A toy tank's track runs on hollow toothed wheels. Each wheel has a guiding rim on its outer side only; this part guides the track on the inner side.

Datum: the wheel's inner face, with depths measured into the wheel.

- The drum begins at 1.4 mm and is 27.2 mm across there. Its tooth grooves run out at this end.
- The drum's hollow is 22.67 mm across at 1.4 mm and 22.62 mm at 3.4 mm.
- The track's edge runs at 1.7 mm. Its band lies between radii of 13.7 and 14.9 mm, and its tread meets the floor at 15.5 mm.
- A fixed axle boss, 5.2 mm across, reaches 4.3 mm into the wheel.
- Nearby bodywork clears a radius of 15.1 mm, and the hull's side lies 1.8 mm inboard of the datum.
- Side force from the track in a turn: below 1 N.
- Four per toy, 400,000 a year.

The grooves are open at this end, so the guide can be a plain ring that closes them. I mould it in ABS and glue it in.

The disc is 1.4 mm thick and stands against the end of the drum, 0.3 mm from the track's edge. Its radius is 14.6 mm. That is 1.0 mm above the drum, enough to catch most of the band's edge, and 0.9 mm short of the floor, so the ring never carries the toy.

A sleeve 22.6 mm across and 2.4 mm long enters the hollow with a few hundredths of play. It centres the ring and gives the glue its area. Its end is chamfered to find the hollow. The 20.4 mm opening clears the axle boss by far. The outer corner of the rim is rounded by 0.6 mm, and the gate is on the rim.

CAD program (CadQuery, mm):

```python
"""Wheel flange."""

import cadquery as cq

FLANGE_R = 14.6
FLANGE_T = 1.4
DRUM_BORE_R = 11.2
FRONT = "XZ"  # the section is drawn in (x, z) and revolved about z
EDGE_R = 0.6

bore = DRUM_BORE_R - 1
flange = (
    cq.Workplane(FRONT)
    .moveTo(bore, 0)
    .lineTo(FLANGE_R - EDGE_R, 0)
    .tangentArcPoint((FLANGE_R, EDGE_R), relative=False)
    .lineTo(FLANGE_R, FLANGE_T)
    .lineTo(DRUM_BORE_R + 0.1, FLANGE_T)
    .lineTo(DRUM_BORE_R + 0.08, 3.4)
    .lineTo(DRUM_BORE_R - 0.2, 3.8)
    .lineTo(bore + 0.1, 3.8)
    .close()
    .revolve(360, (0, 0, 0), (0, 1, 0))
)

result = flange
```
